- Takes drive from a differential to one rear wheel, and carries that wheel. Datum: the differential's middle plane, outward positive.
- Inner end: a splined socket open from 0 to 30 mm, 25 full-depth teeth, module 1, 25° pressure angle, 23 mm across their tips and 27.5 mm across their roots. The opposite shaft enters from the other side.
- Bearing 25 x 52 x 15 from 325 to 340 mm, then a loose spacer to 360 mm.
- Wheel hub from 360 to 410 mm, bore 25 mm, keyway for an 8 x 7 x 45 key. An M16 locknut, 19.6 mm high, on a 5 mm washer holds it.
- The shaft goes in from outside, through a 42 mm bore.
- Torque 200 N m at a brake snatch. The wheel's middle is at 382.5 mm, radius 200 mm: 2.2 kN upward in shocks, 0.36 kN sideways at the floor.
- 240 a year.

Bending peaks in the bearing: 2.2 kN x 50 mm + 0.36 kN x 200 mm = 182 N m, which gives 119 MPa on 25 mm. Torsion peaks in the neck behind the spline. Quenched and tempered 42CrMo4 covers both.

I start from 30 mm bright bar and turn only the ends. The middle stays as bought, and its step down to 25 mm is the bearing's shoulder.

The spline is hobbed, 27 mm over its teeth. The hob needs room to run out, so a 22 mm neck follows, just under the 22.5 mm tooth root. At 200 N m it sees 96 MPa. A 15 mm taper leads back to full diameter.

The shaft begins at 4 mm, which keeps it 8 mm from its opposite and leaves 26 mm of spline engaged. The bearing seat is ground. The hub's seat is 0.04 mm under size for a sliding fit and stops 1 mm inside the hub's face, so the nut clamps hub, spacer and bearing together.

The model, in CadQuery:

```python
"""Half shaft. z points outward from its inner end, which lies 4 mm outside the differential's middle plane."""

import math
import cadquery as cq

BEARING_BORE = 25
BEARING_W = 15
PLAY = 0.06
DISC_X = 400
HUB_NOSE = 10
SPACER_L = 20
REAR_BEARING_X = 325
SHAFT_D, SHAFT_INNER_X, SHAFT_NECK_D, SHAFT_NECK_END, SHAFT_TAPER, SHAFT_THREAD_L = 30, 4, 22, 110, 15, 28
SPLINE_TEETH, SPLINE_MODULE, SPLINE_ANGLE, SPLINE_L, SPLINE_RUN_OUT = 25, 1, 25, 30, 8  # involute spline with the full-depth teeth of a gear hob
SPLINE_D, SPLINE_ROOT_D, SPLINE_TOOTH = (SPLINE_TEETH + 2) * SPLINE_MODULE, (SPLINE_TEETH - 2.5) * SPLINE_MODULE, math.pi * SPLINE_MODULE / 2 - PLAY
KEYS = {20: (6, 6, 3.5, 2.8), 25: (8, 7, 4, 3.3), 19: (6, 6, 3.5, 2.8), 14: (5, 5, 3, 2.3)}  # DIN 6885: width, height, depth in shaft and hub
KEY_L = {20: 28, 25: 45}


def key(shaft, length, z):
    """A round-ended key on the floor of its seat in a shaft about z."""
    w, h, depth, _ = KEYS[shaft]
    return cq.Workplane("YZ", origin=(shaft / 2 - depth, 0, z)).slot2D(length, w, 90).extrude(h)


def spline(root_d, tip_d, tooth):
    """The outline of the involute spline about z, with teeth so thick on the pitch circle."""
    r, angle, step = SPLINE_TEETH * SPLINE_MODULE / 2, math.radians(SPLINE_ANGLE), math.tau / SPLINE_TEETH
    middle_d = (root_d + tip_d) / 2

    def involute(a):
        return math.tan(a) - a

    def half(d):
        return tooth / r / 2 + involute(angle) - involute(math.acos(min(1, 2 * r * math.cos(angle) / d)))

    def spot(d, a):
        return d / 2 * math.cos(a), d / 2 * math.sin(a)

    wire = cq.Workplane("XY").moveTo(*spot(root_d, step / 2 - half(root_d)))
    for k in range(SPLINE_TEETH):
        a = (k + 0.5) * step
        wire = (
            wire.threePointArc(spot(middle_d, a - half(middle_d)), spot(tip_d, a - half(tip_d)))
            .threePointArc(spot(tip_d, a), spot(tip_d, a + half(tip_d)))
            .threePointArc(spot(middle_d, a + half(middle_d)), spot(root_d, a + half(root_d)))
            .threePointArc(spot(root_d, a + step / 2), spot(root_d, a + step - half(root_d)))
        )
    return wire.close()


HUB_END_X = DISC_X + HUB_NOSE
REAR_HUB_X = REAR_BEARING_X + BEARING_W + SPACER_L
THREAD_RELIEF = 3
RELIEF_D = 13

SHAFT_SEAT, SHAFT_HUB, SHAFT_END = (x - SHAFT_INNER_X for x in (REAR_BEARING_X, REAR_BEARING_X + BEARING_W + 1, HUB_END_X - 1))
SHAFT_KEY_Z = (REAR_HUB_X + HUB_END_X - 2) / 2 - SHAFT_INNER_X


def half_shaft_section():
    """The half section (radius, z), with its chamfers and the relief and M16 thread at the outer end."""
    neck, seat, hub = SHAFT_NECK_D / 2, BEARING_BORE / 2, (BEARING_BORE - 0.04) / 2
    tip = SHAFT_END + SHAFT_THREAD_L
    return cq.Workplane("XZ").polyline([
        (0, 0),
        (SPLINE_D / 2 - 1.5, 0),
        (SPLINE_D / 2, 1.5),
        (SPLINE_D / 2, SPLINE_L),
        (neck, SPLINE_L + SPLINE_RUN_OUT),
        (neck, SHAFT_NECK_END),
        (SHAFT_D / 2, SHAFT_NECK_END + SHAFT_TAPER),
        (SHAFT_D / 2, SHAFT_SEAT - 0.3),
        (SHAFT_D / 2 - 0.3, SHAFT_SEAT),
        (seat, SHAFT_SEAT),
        (seat, SHAFT_HUB),
        (hub, SHAFT_HUB + 1),
        (hub, SHAFT_END - 1),
        (hub - 1, SHAFT_END),
        (RELIEF_D / 2, SHAFT_END),
        (RELIEF_D / 2, SHAFT_END + THREAD_RELIEF),
        (8, SHAFT_END + THREAD_RELIEF),
        (8, tip - 1.3),
        (8 - 1.3, tip),
        (0, tip),
    ]).close()


def circle_at(z):
    """Selects the shaft's circular edge at this height."""
    return cq.selectors.BoxSelector((-SHAFT_D, -SHAFT_D, z - 0.5), (SHAFT_D, SHAFT_D, z + 0.5), boundingbox=True)


def make_half_shaft():
    """Splined into the differential, with a neck for the hob to run out in; the hub is keyed, and clamped by the nut."""
    spline_end = SPLINE_L + SPLINE_RUN_OUT
    shaft = (
        half_shaft_section()
        .revolve(360, (0, 0, 0), (0, 1, 0))
        .edges(circle_at(spline_end)).fillet(3)
        .edges(circle_at(SHAFT_NECK_END)).fillet(10)
    )
    tooth_gaps = (
        cq.Workplane("XY")
        .circle(SHAFT_D / 2)
        .extrude(spline_end)
        .cut(spline(SPLINE_ROOT_D, SPLINE_D + 0.2, SPLINE_TOOTH).extrude(spline_end))
    )
    return shaft.cut(tooth_gaps).cut(key(BEARING_BORE, KEY_L[BEARING_BORE], SHAFT_KEY_Z))


result = make_half_shaft()
```
